Two of these plates, identical and turned back to back, hold a toy robot's motors between inner faces 27 mm apart, and one gear train outside each; 200,000 a year. From the axle's centre (x right, y up, seen from outside), a motor's 6.15 mm nose is at (8.4, 5.5). The other motor's tail, 10 mm across, is at (−8.4, 5.5); its shaft end reaches the plate's outer side. The motors are 25 mm long plus a 2.3 mm tail, with upright flats 15.1 mm apart. Gear pins of 1.5 mm stand at (4.3, 14.0) and (−4.0, 9.4), and take up to 18 N sideways. Each carries a gear of 7.8 mm radius, which starts 2 mm outside the inner face on the first pin and 3.9 mm on the second. The 3 mm axle starts at 1.6 mm and turns at 160 rpm in grease; a 1.5 mm pin meets its end from inside. A gear cover stands on the outer side and holds the gear pins' outer ends. Through its ears, 1.3 mm thick, screws of 2.2 × 8 mm enter from outside at (−7, 25.5) and (9.5, −9.5).

One shape has to serve both sides, so whatever this plate gives its twin it must also receive. Moulded ABS does it in one piece.

The plate is 1.5 mm thick. Two posts reach across and enter 0.5 mm deep sockets in the twin, which sets the spacing; the twin's screws bite into their ends. The posts are cored from both ends to avoid sink marks.

The motor's nose sits in a 6.25 mm hole. The other motor's tail has a raised seat, with a 3 mm hole for its shaft. A 1.6 mm wall fills the gap between the motors' flats and stops both from turning.

The axle runs in a 3.15 mm bore. Its boss ends 0.5 mm below the second gear, whose teeth pass over it. That gear's pin is held over 2.45 mm: 18 N / (1.5 × 2.45) is 5 MPa, even if this end takes it all. A small hole lets the centre pin reach the axle.

The part in CadQuery (millimetres):

```python
"""Gear plate. The axle lies along z, which runs outward from midway between the two plates: the inner face is at z = 13.5."""

import math
import cadquery as cq

DRAFT = 1
DEEP_DRAFT = 0.6
GAP = 0.1
PRESS = 0.05
PILOT_D = 1.75
CLEAR_D = 2.4
POST_D = 4.6
MODULE = 0.5
STAGES = ((8, 30), (8, 30), (9, 32))  # teeth of pinion and wheel, from the motor on
STAGE_WAYS = (-64.5, 29, 113)  # the way from each wheel to its pinion
AXLE_D = 3
GEAR_PIN_D = 1.5
RUNNING = 0.12
PLATE_IN, PLATE_OUT, COVER_IN, COVER_WALL, BEARING_D = 13.5, 15, 23.3, 1.3, 5.6
GEAR_AT = (15.5, 17.4, 19.3)
END_PLAY = 0.15
AXLE_PLAY = 0.15
AXLE_START = PLATE_OUT + GAP
GEARBOX_SCREWS = ((-7, 25.5), (9.5, -9.5))
POST_RIBS = (-118, 22)  # the way in which each post is ribbed to its plate
MOTOR_FLATS = 15.1
MOTOR_L = 25
MOTOR_NOSE = 6.15
MOTOR_TAIL = 10
MOTOR_SHAFT = 2
MOTOR_TAIL_L = 2.3


def polar(length, angle):
    return cq.Vector(length * math.cos(math.radians(angle)), length * math.sin(math.radians(angle)))


def tan(angle):
    return math.tan(math.radians(angle))


SPANS = [polar(MODULE * sum(teeth) / 2, way) for teeth, way in zip(STAGES, STAGE_WAYS)]
SECOND_AT = SPANS[2]
FIRST_AT = SECOND_AT + SPANS[1]
MOTOR_AT = FIRST_AT + SPANS[0]
GEAR_PINS = ((FIRST_AT, PLATE_IN), (SECOND_AT, PLATE_OUT - 0.2))  # where each begins: on the motor's face, and in a blind hole
GEAR_ROOMS = ((cq.Vector(), 8.8), (SECOND_AT, 8.3), (FIRST_AT, 8.3), (MOTOR_AT, 4.4))


def discs(d, points, z0, z1, draft=0):
    """Discs from z0 to z1; they narrow by the draft."""
    return cq.Workplane("XY", origin=(0, 0, z0)).pushPoints(points).circle(d / 2).extrude(z1 - z0, taper=draft)


def slot(length, width, at, angle, z0, z1, draft=0):
    return (
        cq.Workplane("XY", origin=(0, 0, z0))
        .pushPoints([at])
        .slot2D(length, width, angle)
        .extrude(z1 - z0, taper=draft)
    )


def turned(profile, at=(0, 0, 0)):
    """Revolves a profile of (radius, height) about the z of a place."""
    return cq.Workplane("XZ", origin=at).polyline(profile).close().revolve(360, (0, 0, 0), (0, 1, 0))


def pilot(at, depth):
    """A blind hole for a thread-forming screw, with its lead-in."""
    return turned([(0, 0), (CLEAR_D / 2, 0), (PILOT_D / 2, 0.4), (PILOT_D / 2 - depth * tan(0.5), depth), (0, depth)], at)


def bore(d, z0, z1, lead=0.2):
    """A hole along z with a lead-in at each end."""
    return turned([(0, z0), (d / 2 + lead, z0), (d / 2, z0 + lead * 1.5), (d / 2, z1 - lead * 1.5), (d / 2 + lead, z1), (0, z1)])


def gear_room(grow=0):
    """The room in which one side's gears turn."""
    room = cq.Sketch()
    for at, r in GEAR_ROOMS:
        room = room.push([(at.x, at.y)]).circle(r + grow).reset().clean()
    return room.vertices().fillet(4 - grow).reset()


posts, other_motor = [(-x, y) for x, y in GEARBOX_SCREWS], (-MOTOR_AT.x, MOTOR_AT.y)
boss, journal = GEAR_AT[1] - END_PLAY, (AXLE_D + AXLE_PLAY) / 2
floor, mouth = AXLE_START - END_PLAY, boss - 0.35  # the axle's bearing ends well under the second gear's teeth

plate = (
    cq.Workplane("XY", origin=(0, 0, PLATE_IN))
    .placeSketch(gear_room(COVER_WALL))
    .extrude(PLATE_OUT - PLATE_IN)
)
for x, y in [*GEARBOX_SCREWS, *posts]:
    way = math.degrees(math.atan2(7 - y, -x))
    plate = plate.union(slot(14, 6, cq.Vector(x, y) + polar(4, way), way, PLATE_IN, PLATE_OUT))
plate = plate.union(discs(MOTOR_TAIL + 3.6, [MOTOR_AT, other_motor], PLATE_IN, PLATE_OUT))

plate = (
    plate
    .union(discs(MOTOR_TAIL + 2.6, [other_motor], PLATE_IN, PLATE_IN - 1.8, DRAFT))  # seat of the other motor's tail
    .cut(discs(MOTOR_TAIL + GAP, [other_motor], MOTOR_L + MOTOR_TAIL_L + GAP - PLATE_IN, PLATE_IN - 1.8, -3))
    .cut(discs(MOTOR_SHAFT + 1, [other_motor], PLATE_IN, PLATE_OUT))  # for the end of its shaft
)

# between the motors' flats
plate = plate.union(
    cq.Workplane("XY", origin=(0, 0, PLATE_IN))
    .center(0, MOTOR_AT.y + 1.5)
    .rect(2 * (MOTOR_AT.x - MOTOR_FLATS / 2 - 0.05), 11)
    .extrude(-6, taper=DEEP_DRAFT)
)

plate = plate.union(discs(POST_D + 0.3, posts, PLATE_IN, -PLATE_IN - 0.5, DEEP_DRAFT))
for (x, y), way in zip(posts, POST_RIBS):
    plate = plate.union(slot(10, 1.3, cq.Vector(x, y) + polar(5, way), way, PLATE_IN, PLATE_IN - 4.5, DRAFT))
plate = (
    plate
    .cut(discs(POST_D - 0.15, GEARBOX_SCREWS, PLATE_IN, PLATE_IN + 0.5))
    .cut(discs(CLEAR_D, GEARBOX_SCREWS, PLATE_IN, PLATE_OUT))
    .cut(discs(2.5, posts, PLATE_OUT, -PLATE_IN + 7.5, DEEP_DRAFT))
)
for x, y in posts:
    plate = plate.cut(pilot((x, y, -PLATE_IN - 0.5), 6.4))

second_boss = discs(4.4, [SECOND_AT], PLATE_OUT, boss, DRAFT).cut(discs(16.1, [FIRST_AT], PLATE_OUT, GEAR_AT[1]))
plate = (
    plate
    .union(discs(3.8, [FIRST_AT], PLATE_OUT, GEAR_AT[0] - END_PLAY))
    .union(second_boss)
    .union(discs(BEARING_D, [(0, 0)], PLATE_OUT, mouth, DRAFT))
    .cut(turned([(0, floor), (journal, floor), (journal, mouth - 0.2), (journal + 0.2, mouth), (0, mouth)]))
    .cut(bore(GEAR_PIN_D + RUNNING, PLATE_IN, floor, 0.1))  # for the thrust pin
)
for at, start in GEAR_PINS:
    plate = plate.cut(discs(GEAR_PIN_D - PRESS / 2, [at], start, COVER_IN))
plate = plate.cut(discs(MOTOR_NOSE + GAP, [MOTOR_AT], PLATE_IN, PLATE_OUT))

result = plate
```
